The quill carries a small grinding wheel into a bore up to 50 mm deep. It plugs into a spindle with a 1:10 taper socket, 14 mm at the mouth. The taper is 22 deep, followed by an M10 x 1.5 thread down to 44. Taper contact alone must locate the quill.

Wheels are 25 to 40 across and up to 20 wide, with a 3/8 inch hole. Users cement them on or hold them with an M5 screw.

The force is 50 N across the middle of the wheel, and the quill itself may bend by 0.025 mm there. Torque is 0.46 N m at 15,500 rpm, with the spindle turning anticlockwise seen from the wheel. Users change quills with a 16 mm spanner, in coolant and grit. We need 300 a year.

Bending sets the shank. At 10 mm diameter, with the load 46 mm from the root, it gives 50 x 46³ / (3 x 210,000 x 491) = 0.016 mm; 8 mm would give 0.038. Neck and collar add about 0.002.

The shank is 56.5 mm long, enough for a 50 mm bore. Its last 21 mm is a 9.5 seat for the 3/8 inch hole, with a small stop step and an M5 thread; a wheel held by the screw needs a spacer.

The 19 mm collar carries the 16 mm flats. It starts 4 mm ahead of the socket's mouth, so it never touches the spindle and the taper seats alone. The M10 thread is right-handed, so grinding torque tightens it.

The quill is turned from 42CrMo4 and induction hardened along taper and shank, stopping short of the M5 thread. Taper and wheel seat are then ground together so that the wheel runs true. A 1 mm radius eases the shank's root.

CAD program (FreeCAD, mm):

```python
"""Quill. Its thread draws the taper home; the collar stays clear of the shaft."""

import FreeCAD as App
import Part
from FreeCAD import Vector

EDGE = 0.4
ROOT = 0.6
RELIEF_W = 3
RELIEF_DEPTH = 1.1
SOCKET_D = 14
SOCKET_TAPER = 1 / 10
SOCKET_THREAD = 10
QUILL_NECK, QUILL_COLLAR_D, QUILL_COLLAR_L, QUILL_FLATS = 4, 19, 8, 16
QUILL_D, QUILL_L, WHEEL_D, WHEEL_L = 10, 68.5, 9.5, 21  # a wheel with a 3/8 inch hole is cemented on this seat, up to the step, or held on it by the screw and a spacer
QUILL_CONE, QUILL_STUD = 20, 38
WHEEL_SCREW = 5
WHEEL_SCREW_L = 12
QUILL_SHANK = [(WHEEL_D, QUILL_L, EDGE), (WHEEL_D, QUILL_L - WHEEL_L), (QUILL_D, QUILL_L - WHEEL_L - EDGE), (QUILL_D, QUILL_NECK + QUILL_COLLAR_L, -1),
               (QUILL_COLLAR_D, QUILL_NECK + QUILL_COLLAR_L, 0.8), (QUILL_COLLAR_D, QUILL_NECK, EDGE)]
QUILL_TAPER = [(SOCKET_D - QUILL_CONE * SOCKET_TAPER, -QUILL_CONE), (SOCKET_D + QUILL_NECK * SOCKET_TAPER, QUILL_NECK)]
QUILL_RELIEF = [(SOCKET_THREAD, -QUILL_CONE - RELIEF_W - 2), (SOCKET_THREAD - 2 * RELIEF_DEPTH, -QUILL_CONE - RELIEF_W),
                (SOCKET_THREAD - 2 * RELIEF_DEPTH, -QUILL_CONE, -ROOT)]


def half_section(corners):
    """The half section of a turned piece, in the XZ plane."""
    points = [Vector(d / 2, 0, z) for d, z, *_ in corners]
    edges = []
    last = points[0]
    for i, corner in enumerate(corners[1:], 1):
        point = points[i]
        if len(corner) == 2:
            edges.append(Part.LineSegment(last, point).toShape())
            last = point
            continue
        # a square corner: a positive size is a chamfer, a negative one a fillet
        size = abs(corner[2])
        back = (points[i - 1] - point).normalize() * size
        ahead = (points[i + 1] - point).normalize() * size
        start, end = point + back, point + ahead
        edges.append(Part.LineSegment(last, start).toShape())
        if corner[2] > 0:
            edges.append(Part.LineSegment(start, end).toShape())
        else:
            centre = point + back + ahead
            middle = centre + (point - centre).normalize() * size
            edges.append(Part.Arc(start, middle, end).toShape())
        last = end
    edges.append(Part.LineSegment(last, points[0]).toShape())
    return Part.Face(Part.Wire(edges))


section = half_section([(0, -QUILL_STUD), (SOCKET_THREAD, -QUILL_STUD, 1), *QUILL_RELIEF, *QUILL_TAPER, *QUILL_SHANK[::-1], (0, QUILL_L)])
quill = section.revolve(Vector(0, 0, 0), Vector(0, 0, 1), 360)
for x in (-QUILL_FLATS / 2 - QUILL_COLLAR_D, QUILL_FLATS / 2):
    quill = quill.cut(Part.makeBox(QUILL_COLLAR_D, QUILL_COLLAR_D, QUILL_COLLAR_L, Vector(x, -QUILL_COLLAR_D / 2, QUILL_NECK)))
quill = quill.cut(Part.makeCylinder(WHEEL_SCREW / 2, WHEEL_SCREW_L, Vector(0, 0, QUILL_L - WHEEL_SCREW_L)))

result = quill
Part.show(result)
```
